Two uprights carry the top plate of a tube rack above its bottom bar, in a humid incubator that is wiped with ethanol.

- The plate's underside is 44 mm above the bar's top. Both have a seat 1 mm deep for the upright, bored to suit its size.
- An M3 screw enters each end on the axis: 7 mm deep from below, 6 mm from above.
- Holes in the plate leave room for 12 mm across.
- Worst load on one upright: 42 N sideways, 49 mm above the bar.
- 200 a year.

Bending decides this part, and the screwed joint is weaker than the bar. The lever is 49 mm plus the seat's 1, so the foot sees 42 x 50 = 2,100 N mm. An 8 mm post with a 3 mm thread in it has a section modulus of 49 mm³, so the stress is only 43 MPa.

The joint tips about the post's rim, 3.7 mm from the axis inside the 0.3 chamfer. The screw must therefore clamp with 570 N, which M3 can do. A 6 mm post would need about 780 N.

Length is 44 plus two seats of 1, so 46. Each end is tapped 8 deep, which clears the longer screw by 1. Stainless 316 bright bar already has the right diameter. It is sawn, faced, chamfered and tapped, then passivated against the humidity.

CAD program (FreeCAD, mm):

```python
"""Rack post."""

import FreeCAD as App
import Part
from FreeCAD import Vector

PITCH = {2: 0.4, 2.5: 0.45, 3: 0.5}  # ISO coarse threads
LEAD = 0.3  # lead-in on bores and spigots
BASE_T = 4
FOOT_H = 3
FOOT_SINK = 1
BASE_Z = FOOT_H - FOOT_SINK
BASE_TOP = BASE_Z + BASE_T
STRIP_T = 6
STRIP_RIM = 1
BAR_T = 10
BAR_Z = BASE_TOP + STRIP_T - STRIP_RIM
BAR_TOP = BAR_Z + BAR_T
SHELF_T = 5
SHELF_TOP = 70
SHELF_Z = SHELF_TOP - SHELF_T
POST_D = 8
POST_SINK = 1
POST_TAP = 8
POST_L = SHELF_Z - BAR_TOP + 2 * POST_SINK


def core_depth(d, deep):
    """A blind tapped hole is drilled three pitches deeper than its thread."""
    return deep + 3 * PITCH[d]


def tapped(d, deep, pos, direction):
    thread = Part.makeCylinder(d / 2, deep, pos, direction)
    core = Part.makeCylinder((d - PITCH[d]) / 2, core_depth(d, deep), pos, direction)
    return thread.fuse(core)


post = Part.makeCylinder(POST_D / 2, POST_L)
post = post.makeChamfer(LEAD, [e for e in post.Edges if isinstance(e.Curve, Part.Circle)])
post = post.cut(tapped(3, POST_TAP, Vector(0, 0, POST_L), Vector(0, 0, -1)))
post = post.cut(tapped(3, POST_TAP, Vector(0, 0, 0), Vector(0, 0, 1)))

result = post.removeSplitter()
Part.show(result)
```
